Job: turn air pressure into 5 mm of rod travel in a 25 H7 honed, hard anodised bore, at up to 8 bar in both directions (393 N pushing, 352 N pulling).

Measure from the bore's blind floor. With the piston back, its face toward the rod is at 10.8 mm, and it must not touch the floor. Air enters behind it through a 2 mm hole centred at 1.3 mm, 7.5 mm off the axis.

The rod is 7.94 mm, with a 6.4 mm step 1.5 mm long at its end that carries a 6 × 1 O-ring, and an M3 thread 7 mm deep. The rod's end lies 3.5 mm behind the face. A stop washer, 14 mm outside, bears on the face.

The piston also carries a ring magnet, 24 × 15 × 4 mm, flush with that face, for position switches. The bore is greased once, for life. 500 a year.

Everything here is round, so I turn it from aluminium 6061-T6 bar. Hub, land, groove and rod socket come from one chucking and run true to each other.

The land is 24.7 mm, leaving 0.15 mm all round, so only the seal touches the bore. Its groove is 21.5 mm across. A 2 mm O-ring has 1.75 mm of room there, a squeeze of about 12%, which seals with little drag.

A 14.9 mm hub, 4 mm long, takes the magnet with a thin film of adhesive. An 8 mm socket, 3.5 mm deep, centres the rod and closes on its O-ring. An M3 screw from the rear holds it, its head sunk 3.2 mm. The pull of 352 N over the thread's 5 mm² is 70 MPa.

At the back, a 12 mm boss 1.5 mm long keeps the land away from the floor, so air can enter and spread behind the piston. The total length of 10.5 mm leaves 0.3 mm to the floor.

The part in build123d (millimetres):

```python
"""Piston. Origin: middle of the face toward the rod."""

from build123d import *

EDGE = 0.3  # broken edges and small lead-ins
LEAD = 0.5  # lead-in at the mouth of the rod's socket
M3, M4, M5 = 3, 4, 5
CLEARANCE_D = {M3: 3.4, M4: 4.5, M5: 5.5}
BORE_D = 25  # H7, honed to Ra 0.2 and hard anodised
ROD_D = 8
PISTON_SOCKET = 3.5
PISTON_D, LAND_L, BOSS_D, BOSS_L = 24.7, 5, 12, 1.5  # the boss keeps a way open for the air behind the piston
PISTON_GROOVE_D, PISTON_GROOVE_W = 21.5, 2.6
PISTON_SINK_D, PISTON_SINK = 6, 3.2
MAGNET_BORE = 15
MAGNET_L = 4
GLUE_GAP = 0.1
HUB_D = MAGNET_BORE - GLUE_GAP
PISTON_L = MAGNET_L + LAND_L + BOSS_L
PISTON_GROOVE_Z = -MAGNET_L - LAND_L / 2
DOWN = (Align.CENTER, Align.CENTER, Align.MAX)


def bored(d, depth, edge=0):
    """Flat-bottomed or through holes at the current locations, with a chamfered mouth."""
    Cylinder(d / 2, depth, align=DOWN, mode=Mode.SUBTRACT)
    if edge:
        Cone(d / 2, d / 2 + edge, edge, align=DOWN, mode=Mode.SUBTRACT)


def facing(origin, normal):
    """The place of a hole whose mouth looks along normal."""
    return Plane(origin, z_dir=normal).location


def rim(part, d, z):
    """The round edge of that diameter at that height."""
    return part.edges().filter_by(GeomType.CIRCLE).filter_by(lambda e: abs(2 * e.radius - d) < 0.001 and abs(e.arc_center.Z - z) < 0.001)


with BuildPart() as piston:
    Cylinder(HUB_D / 2, MAGNET_L, align=DOWN)
    with Locations((0, 0, -MAGNET_L)):
        Cylinder(PISTON_D / 2, LAND_L, align=DOWN)
    Cylinder(BOSS_D / 2, PISTON_L, align=DOWN)
    chamfer(rim(piston, HUB_D, 0) + rim(piston, PISTON_D, -MAGNET_L) + rim(piston, PISTON_D, BOSS_L - PISTON_L) + rim(piston, BOSS_D, -PISTON_L), EDGE)
    with BuildSketch(Plane.XY.offset(PISTON_GROOVE_Z)):
        Circle(BORE_D / 2)
        Circle(PISTON_GROOVE_D / 2, mode=Mode.SUBTRACT)
    extrude(amount=PISTON_GROOVE_W / 2, both=True, mode=Mode.SUBTRACT)
    bored(ROD_D, PISTON_SOCKET, LEAD)
    bored(CLEARANCE_D[M3], PISTON_L)
    with Locations(facing((0, 0, -PISTON_L), (0, 0, -1))):
        bored(PISTON_SINK_D, PISTON_SINK)

result = piston.part
```
